Inside the head of a pipe stand, two of these parts, one above the other, join the height screw to the plates on either side.

Datum: the screw's axis and a level line on the head, z = 0.
- The screw is 34.9 mm over its thread, in weldable steel, and ends at z 65.
- The side plates are 6 mm steel with inner faces at 21 mm on each side of the axis. They have slots 13.2 mm long and 6.5 mm high, at x ±25.4, centred at z 22.5 and 54.
- Rollers 101.6 mm in diameter turn between the plates, with axes at x ±91.5, z 78.5. Clear them by 5 mm.
- The pair carries 11.1 kN upright. Either one should be able to take it alone.
- Joints are permanent. 2,000 a year.

A flat plate with tabs locates itself in the side plates' slots, so the head holds its shape for welding. I laser-cut it from 6 mm S355, which leaves 0.5 mm of play in the slots.

The body is 76 × 42 mm, filling the gap between the plates. Its tabs are 12.7 mm wide and end flush with the plates' outer faces. At 76 mm long, the upper bridge's corners stay 6.9 mm from the rollers.

The hole is 35.3 mm, an easy fit on the screw that still leaves a small gap to weld all round. Weld it in a jig before the side plates go on, because they stand only 3.5 mm from the screw, and dress the seams flush with the long edges so that the plates still close up. Only 3.3 mm of metal remains between the hole and each long edge, so the tabs alone are not enough: the long edges are welded to the side plates too. On the lower bridge the screw keeps the torch from the middle of those edges, which leaves about 20 mm at each end. With fillets of 3 mm throat there, one bridge alone sees 11,100 / (4 × 20 × 3) = 46 MPa of shear in those welds, still low for S355.

The model, in FreeCAD:

```python
"""Bridge. The origin is on the screw's axis, at the middle of the plate's thickness: z 22.5 or 54 on the head."""

import FreeCAD as App
import Part
from FreeCAD import Vector

PLATE_T = 6  # the stock plate nearest to 1/4 in
HEAD_GAP = 42
TAB_W = 12.7
TAB_AT = 25.4
BRIDGE_L = 76
BRIDGE_HOLE = 35.3

tab_l = HEAD_GAP + 2 * PLATE_T
tabs = [
    Part.makeBox(TAB_W, tab_l, PLATE_T, Vector(x - TAB_W / 2, -tab_l / 2, -PLATE_T / 2))
    for x in (-TAB_AT, TAB_AT)
]

bridge = Part.makeBox(
    BRIDGE_L, HEAD_GAP, PLATE_T, Vector(-BRIDGE_L / 2, -HEAD_GAP / 2, -PLATE_T / 2)
)
bridge = bridge.multiFuse(tabs).removeSplitter()
bridge = bridge.cut(
    Part.makeCylinder(BRIDGE_HOLE / 2, PLATE_T + 2, Vector(0, 0, -PLATE_T / 2 - 1))
)

result = bridge
Part.show(result)
```
